At the rear of a board-mounted cage, a part low down must back two stacks of contact wafers and leave room for LEDs. Datum: x = 0 middle, y = 0 mouth, z = 0 mid-height; mm.
- Board face z = −12.9; plain holes 1.55 at x = ±13.6, y = 61.5. Board room reaches x = ±17.
- Wafers: rear faces y = 59.4, 8.0 wide, centred on x = ±7.125. A card going in pushes a stack back with 18 N.
- Cage walls 0.25 thick at x = 0 and ±14.25 are cut away behind y = 60.4 below z = −8.3.
- Rear cover: inner face y = 64.0, with windows 3.2 × 1.0 at x = ±7.125, z = −7.75.
- LEDs with their lands, 2.0 × 3.2, at 4.65 either side of each stack's middle, y = 61.1. Light-pipe legs 1.2 × 1.4 come down onto them.
- It goes in from the rear before the cover. V-0.
- One a cage, 200,000 a year.

One bar across the whole cage can back both stacks and lean on the rear cover, so the 18 N passes through in compression. It is moulded in PPS-GF40, which is stiff and V-0.

The bar is 5.6 high and fills the space from y = 60.4 to the cover. Behind each stack a block 7.3 wide comes forward to y = 59.5, 0.1 from the wafers. Bays of 2.0 × 3.2 at the blocks' sides leave the LEDs and pipe legs free.

Grooves 0.35 wide and 1.0 deep in the top take the lower edges of the three walls, which hold the bar sideways and stop it lifting. Its ends stand 0.8 outside the cage as key blocks in the cut-away corners. Two lugs, 3.0 × 0.9, enter the cover's windows.

Pegs 1.5 across and 2.9 long, with chamfered ends, find the board's holes. Pockets cored from above, with 1.1 of wall and floor left, keep the blocks behind the wafers from sinking. The bar's middle, 2.95 × 3.6, and its ends, 2.4 × 3.6, stay solid and may sink a little or hold voids. No wafer bears there, but the pegs hang from the ends, so the first mouldings should be cut open above the pegs.

CAD program (CadQuery, mm):

```python
"""Pipe base. A bar behind both connectors, with a bay round each rear LED, and a key block and a board peg at each end."""

import cadquery as cq

T = 0.25
PLAY = 0.1
CUT = 0.3
DRAFT = 0.5
PORT_W = 14.0
PORT_H = 8.95
BAND = 6.8
LENGTH = 64.25
STANDOFF = 0.3
PITCH = PORT_W + T
COLUMNS = (PITCH / 2, -PITCH / 2)
IN_W, IN_H = PORT_W + T / 2, BAND / 2 + PORT_H  # half sizes inside
OUT_W, OUT_H = IN_W + T, IN_H + T
BOARD, BACK = -OUT_H - STANDOFF, LENGTH - T
WALL = 0.9
WAFER_BACK = 59.4
PIPE_X = (4.65, 6.15)
PIPE_Y = (61.1, 57.3)
LED_W = 2.0
LED_L = 3.2
KEY_Y, KEY_H, KEY_OUT = 60.4, 5.6, 0.8
PEG_D, PEG_L, PEG_LEAD, PEG_X, PEG_Y = 1.5, 2.9, 0.3, 13.6, 61.5  # for holes of 1.55
BASE_WALL, RAIL_H, LUG_W, LUG_L = 1.1, 1.0, 3.0, 0.5
BASE_TOP, BASE_FRONT = BOARD + KEY_H, WAFER_BACK + PLAY


def base_pockets():
    """What is cored out of the pipe base from above, and the grooves that hold the lower edges of the walls"""
    plan = (
        cq.Sketch()
        .push([(x, (BASE_FRONT + BACK) / 2) for x in COLUMNS])
        .rect(2 * (PIPE_X[0] - BASE_WALL) - LED_W, BACK - BASE_FRONT - 2 * BASE_WALL)
        .reset()
        .vertices()
        .fillet(CUT)
    )
    pockets = (
        cq.Workplane("XY", origin=(0, 0, BASE_TOP))
        .placeSketch(plan)
        .extrude(BASE_WALL - KEY_H, taper=DRAFT)
    )
    grooves = (
        cq.Workplane("XY", origin=(0, 0, BASE_TOP))
        .pushPoints([(x, (KEY_Y + BACK) / 2) for x in (-PITCH, 0, PITCH)])
        .rect(T + PLAY, BACK - KEY_Y)
        .extrude(-RAIL_H)
    )
    return pockets.union(grooves)


plan = (
    cq.Sketch()
    .push([(0, (KEY_Y + BACK) / 2)])
    .rect(2 * (OUT_W + KEY_OUT), BACK - KEY_Y)
    .reset()
    .push([(x, (BASE_FRONT + BACK) / 2) for x in COLUMNS])  # blocks that back the wafers
    .rect(2 * PIPE_X[0], BACK - BASE_FRONT)
    .reset()
    .push([(x + side * PIPE_X[0], PIPE_Y[0]) for x in COLUMNS for side in (1, -1)])
    .rect(LED_W, LED_L, mode="s")
    .reset()
    .clean()
    .vertices()
    .fillet(CUT)
)
base = (
    cq.Workplane("XY", origin=(0, 0, BASE_TOP))
    .placeSketch(plan)
    .extrude(-KEY_H, taper=DRAFT)
    .cut(base_pockets())
)
lugs = (  # lugs for the rear cover
    cq.Workplane("XY", origin=(0, 0, BASE_TOP))
    .pushPoints([(x, BACK) for x in COLUMNS])
    .rect(LUG_W, 2 * LUG_L)
    .extrude(-WALL)
)
pegs = (
    cq.Workplane("XY", origin=(0, 0, BOARD))
    .pushPoints([(PEG_X, PEG_Y), (-PEG_X, PEG_Y)])
    .circle(PEG_D / 2)
    .extrude(-PEG_L)
)
base = base.union(lugs).union(pegs).faces("<Z").edges().chamfer(PEG_LEAD)

result = base
```
